Between a pulley's sliding sheave and its spring, something must let the sheave turn 45° at each shift without winding up the spring, which has no hooks. Heights count from the aluminium hub's top, a ring face from 65 to 69 mm across; a steel spring cup 69.5 mm across and 1 mm thick sits above and brings 715 to 1,010 N on a 59.5 mm mean circle, and a 52 mm tube passes through the middle, with a 54 mm collar 0.5 mm below the hub's top that must not rise past this part. Up to 4 mm of height is free, the faces can be greased, the shop has no bonded bearing strip, and 20,000 are needed a year.

Steel on aluminium would wear the hub, and bonded strip is not to be had, so this is a flat ring of solid phosphor bronze. It is stamped, tumbled and tinned, then greased on both faces. At 0.1 friction it slips at about 3.4 N m.

The spring presses 3.75 mm inside the middle of the hub's supporting face, so the ring is bent into a shallow dish. At 2 mm thick it sees about 120 MPa at its bore, even without help from the cup. At 1 mm it would see nearly 490 MPa.

The 52.3 mm bore centres on the tube with 0.3 mm of play and is too small for the 54 mm collar, so the tube stays down. The outside, 69.5 mm, covers the hub's ring face and matches the cup.

CAD program (CadQuery, mm):

```python
"""Thrust plate."""

import cadquery as cq

SLIP = 0.3  # play of sheet-metal rings on what centres them
COVER_D = 52
PLATE_D, PLATE_T = 69.5, 2
outer = PLATE_D
inner = COVER_D + SLIP
high = PLATE_T

result = cq.Workplane("XY").circle(outer / 2).circle(inner / 2).extrude(high)
```
